A fitter sets a door closer's speed with a screwdriver, through two of these adjusters in each closer: 200,000 a year. Each throttles oil at up to 50 bar and must give fine control over about three turns.

Depths are from the housing's end plane. The hole is 9 mm in diameter to 12.5 mm, M8 x 1 to 23 mm, and 7 mm to 32.5 mm. There a 4.5 mm passage begins, and its edge is the seat. Oil arrives by a 2.5 mm side port centred at 20.5 mm in one hole and 29.25 mm in the other. A 6.5 x 1.5 O-ring must seal in the 9 mm length at every setting. After fitting, two lugs are raised at the mouth. Their inner faces are 1.5 mm deep and 7.8 mm apart, and they must stop the adjuster from coming out. The housing is aluminium.

Fine control comes from a slim taper. The tip narrows from 4.7 to 4.3 mm over 5 mm, so one turn of the 1 mm pitch opens the gap round it by 0.04 mm. Its middle meets the 4.5 mm seat when shut. The tip therefore leaves the seat 2.5 turns out, and the last half turn before the lugs is coarse. That falls short of the three turns asked for. The taper must grow to 6 mm between the same diameters, and the overall length from 30.5 to 31 mm: its middle still meets the seat when shut, and the tip stays in the seat until the head meets the lugs.

The overall length of 30.5 mm then puts the head 4.5 mm deep when shut. Three turns out, the 8.9 mm head meets the lugs, with its O-ring still in the plain bore. The 6.6 mm groove leaves 1.2 mm for the 1.5 mm cord, a squeeze of 20%, which also holds the setting by friction.

The thread ends 16 mm from the head's face. Beyond it the needle is only 4.7 mm thick, leaving oil a way from either port to the seat.

Brass C360 cuts cleanly on an automatic lathe and runs well in an aluminium thread. The piece is turned tip first, parted off and slotted 1.5 mm wide.

The model, in CadQuery:

```python
"""Speed valve. z counts from the head's slotted face toward the tip; shut, that face is 4.5 mm inside the housing's end plane."""

import cadquery as cq

VALVE_THREAD = 8
CHAMBER_DEPTH = 32.5
VALVE_HEAD_D, VALVE_HEAD, VALVE_THREAD_END, NEEDLE_FROM = 8.9, 6, 16, 17.5
VALVE_GROOVE_D, VALVE_GROOVE_Z, VALVE_GROOVE_W = 6.6, 3.5, 2  # for a 1.5 mm cord
VALVE_SLOT, VALVE_SLOT_DEPTH, VALVE_CHAMFER = 1.5, 1.5, 0.2
TAPER_L, TAPER_D, TIP_D = 5, 4.7, 4.3
VALVE_IN = 4.5
VALVE_L = CHAMBER_DEPTH + TAPER_L / 2 - VALVE_IN  # shut, the taper's middle meets the seat


def section(*points):
    """Half section of a round piece, from (diameter, z) points."""
    return cq.Workplane("XZ").polyline([(d / 2, z) for d, z in points]).close()


valve = section((0, 0), (VALVE_HEAD_D - 2 * VALVE_CHAMFER, 0), (VALVE_HEAD_D, VALVE_CHAMFER), (VALVE_HEAD_D, VALVE_HEAD),
                (VALVE_THREAD, VALVE_HEAD), (VALVE_THREAD, VALVE_THREAD_END), (TAPER_D, NEEDLE_FROM),
                (TAPER_D, VALVE_L - TAPER_L), (TIP_D, VALVE_L), (0, VALVE_L)).revolve(360, (0, 0), (0, 1))

for z in (VALVE_GROOVE_Z, VALVE_HEAD + VALVE_GROOVE_W / 2):  # seal groove, thread relief
    valve = valve.cut(
        cq.Workplane("XY", origin=(0, 0, z))
        .circle(VALVE_HEAD_D)
        .circle(VALVE_GROOVE_D / 2)
        .extrude(VALVE_GROOVE_W / 2, both=True)
    )

valve = valve.cut(cq.Workplane("XY").box(2 * VALVE_THREAD, VALVE_SLOT, 2 * VALVE_SLOT_DEPTH))

result = valve
```
